- Holds a 1.8 kg battery down on the floor plate of a small vehicle.
- Datum: battery centre on the plate; x along the battery, y across, z up, mm.
- Battery: 146 x 102 x 68, plastic case with a size tolerance. Pins at its ends hold it in x; nothing else holds it in y or z.
- Threads in the plate: M4 at x -6, y ±64.
- A foam pad, 20 wide and 3 thick, goes on top of the battery and should be squeezed to 2.
- Plugs on both long sides, between x 25 and 35, stay free.
- Loads: 8 N along y in a hard stop; 18 N upward when the vehicle is turned over for service.
- Removed whenever the battery is changed; 3,000 a year.

Two screws and one bent strip are enough for these loads. The strap is a hat of 2 mm DC01 steel, 20 mm wide like the foam, laser-cut and bent.

Turned over, the battery hangs on the crown. Taken as a simple beam over 105 mm, 18 N gives 18 x 105 / 4 = 470 N mm, and 470 / 13.3 = 35 MPa. The thin strip is stiff enough to keep the foam squeezed.

The crown's underside lies 70 mm above the plate, 2 mm over the battery. The feet can thus sit flat on the plate while the foam, not the steel, takes up the case's tolerance. The legs stand 103 mm apart, half a millimetre clear on each side, and hold the battery in y.

The feet reach 17 mm beyond the legs, with 4.5 mm holes at ±64, so a key comes straight down past the legs. At 20 mm wide, the strap ends at x 4, well short of the plugs.

CAD program (CadQuery, mm):

```python
"""Battery strap. Its middle is at x = 0 here, which is x -6 from the battery's centre; y and z are as in the brief."""

import cadquery as cq

CLEAR = {4: 4.5}  # ISO 273 medium
SHEET_T = 2  # bends have an inner radius of one thickness
BATTERY = (146, 102, 68)
STRAP_W = 20
STRAP_FOOT = 19
STRAP_SCREW_Y = 64
FOAM_FITTED = 2

span = BATTERY[1] + 1
height = BATTERY[2] + FOAM_FITTED
inside = span / 2
outside = inside + SHEET_T
end = inside + STRAP_FOOT

half = [
    (end, SHEET_T),
    (end, 0),
    (inside, 0),
    (inside, height),
]
other_half = [
    (-inside, height),
    (-inside, 0),
    (-end, 0),
    (-end, SHEET_T),
]
top = [
    (-outside, SHEET_T),
    (-outside, height + SHEET_T),
    (outside, height + SHEET_T),
    (outside, SHEET_T),
]

strap = (
    cq.Workplane("YZ")
    .polyline(half + other_half + top)
    .close()
    .extrude(STRAP_W / 2, both=True)
)

# Inner radii of the bends, then the outer ones
strap = (
    strap.edges("|X")
    .filter(lambda e: abs(e.Center().y) < end - 1 and 1 < e.Center().z < height + 1)
    .fillet(SHEET_T)
)
strap = (
    strap.edges("|X")
    .edges("<Z or >Z")
    .filter(lambda e: abs(e.Center().y) < end - 1)
    .fillet(2 * SHEET_T)
)

screw_holes = (
    cq.Workplane("XY")
    .pushPoints([(0, -STRAP_SCREW_Y), (0, STRAP_SCREW_Y)])
    .circle(CLEAR[4] / 2)
    .extrude(SHEET_T)
)

result = strap.cut(screw_holes)
```
